A drawing robot's outer crank is held on by magnets, so that a child's push takes it off unharmed. This collar is the robot's half of that joint. z runs out along the crank from the back of the plug that ends the robot's stub. Behind the plug the stub is only 6.5 wide and 6 high, so the collar seats on the plug's end.

- The stub ends in a plug, 12.4 across with flats 10.4 apart above and below, 2 long, with a pilot hole for a 2.2 mm screw.
- The collar must shut in a ring magnet, 10 × 3 × 3. The crank's own magnet starts at z 7.4; 2.4 between them gives about 5.2 N.
- The crank's face starts at z 3.3, 17.5 across, and its magnet's cap at z 6.3. Its socket will be cut to suit the collar. A lip on it passes underneath at radius 7.85.
- Hold 19 N mm of drive moment without play, refuse a crank that is upside down, and release to a push from any side.
- 60,000 a year.

The joint must be free of play and yet let go, which rules out a deep socket. I use a short nose, 3.1 mm long, with three flats 7.1 mm from the axis at the root, sloping at 25°. The magnets draw the crank tight on them, and the slope is too steep to lock. With a seat of about 7 mm radius, 5.2 N holds roughly 36 N mm, well over the 19 asked. One flat faces down, so the crank can't seat upside down.

The magnet lies from z 2 to 5 against the stub's plug, behind a 1.1 mm end wall. One countersunk screw through wall and magnet holds everything on the stub, so the magnet can't come out by itself. The plug's flats clock the collar.

Behind the nose is a disc 15.3 mm across and 3 thick. It is cut flat underneath for the mould's gate, which the crank's lip hides with 0.75 mm to spare. The material is ABS, injection moulded.

The part in FreeCAD (millimetres):

```python
"""Coupling collar. z runs out along the crank from the back of the stub's plug, and x points down. One screw holds it and its ring magnet on the stub."""

import math
import FreeCAD as App
import Part
from FreeCAD import Vector

FINE_DRAFT = 0.7  # ribs, bosses and bores
PLAY = 0.2  # on the diameter of a moulded running fit
SMALL_CLEAR = 2.4
SUNK_HEAD = 3.8
STUB_EDGE = 0.3
COLLAR_D = 15.3
COLLAR_T = 3
MAGNET_D = 10
MAGNET_T = 3
MAGNET_COVER = 1.1
PLUG_D, PLUG_FLATS, PLUG_L = 12.4, 10.4, 2
NOSE_R, NOSE_CONE, NOSE_FLAT, NOSE_FLANK = 7.5, 10, 7.1, 25  # at its root: radius and its slope, three flats and theirs


def lean(height, draft=FINE_DRAFT):
    """How far a drafted wall of that height leans."""
    return abs(height) * math.tan(math.radians(draft))


NOSE_END = PLUG_L + MAGNET_T + MAGNET_COVER  # from the collar's back


def bar(points, width):
    """A bar along y, centred on it, from the corners (x, z) of its section."""
    corners = [Vector(x, -width / 2, z) for x, z in points]
    section = Part.Face(Part.makePolygon(corners + corners[:1]))
    return section.extrude(Vector(0, width, 0))


def boss(d, root, tip, draft=FINE_DRAFT):
    """A round boss, d across at its tip."""
    return Part.makeCone(d / 2 + lean(tip - root, draft), d / 2, tip - root, Vector(0, 0, root))


def sunk_hole(face):
    """Countersunk hole for a small screw through a magnet's cover, which lies below that face."""
    r, head = SMALL_CLEAR / 2, SUNK_HEAD / 2
    sink = head - r
    hole = Part.makeCylinder(r, MAGNET_COVER - sink, Vector(0, 0, face - MAGNET_COVER))
    return hole.fuse(Part.makeCone(r, head, sink, Vector(0, 0, face - sink)))


def plug_body():
    """The stub's end, with two flats that clock the collar, or its room in the collar."""
    r, flat, inset = PLUG_D / 2, PLUG_FLATS / 2, lean(PLUG_L)
    plug = Part.makeCone(r, r - inset, PLUG_L)
    flats = bar([(-flat, 0), (flat, 0), (flat - inset, PLUG_L), (-flat + inset, PLUG_L)], 2 * PLUG_D)
    return plug.common(flats)


def nose_body():
    """The collar's short nose, with one of its three flats below.
    The magnets draw the crank tight on the flats, which are too steep to lock: a push from any side tips it off."""
    height = NOSE_END - COLLAR_T
    nose = Part.makeCone(NOSE_R, NOSE_R - lean(height, NOSE_CONE), height, Vector(0, 0, COLLAR_T))
    waste = bar([(NOSE_FLAT, COLLAR_T), (COLLAR_D, COLLAR_T), (COLLAR_D, NOSE_END),
                 (NOSE_FLAT - lean(height, NOSE_FLANK), NOSE_END)], 2 * COLLAR_D)
    for angle in (0, 120, 240):
        nose = nose.cut(waste.rotated(Vector(0, 0, 0), Vector(0, 0, 1), angle))
    return nose


collar = Part.makeCylinder(COLLAR_D / 2, COLLAR_T)
collar = collar.makeChamfer(STUB_EDGE, [e for e in collar.Edges if e.CenterOfMass.z < 0.01])
# flat for the gate, which the crank's lip covers
collar = collar.cut(Part.makeBox(COLLAR_D, 2 * COLLAR_D, COLLAR_T + 2, Vector(NOSE_FLAT, -COLLAR_D, -1)))
collar = collar.fuse(nose_body()).removeSplitter()
collar = collar.cut(plug_body())
collar = collar.cut(boss(MAGNET_D + PLAY / 2, PLUG_L, PLUG_L + MAGNET_T))
collar = collar.cut(sunk_hole(NOSE_END))

result = collar.removeSplitter()
Part.show(result)
```
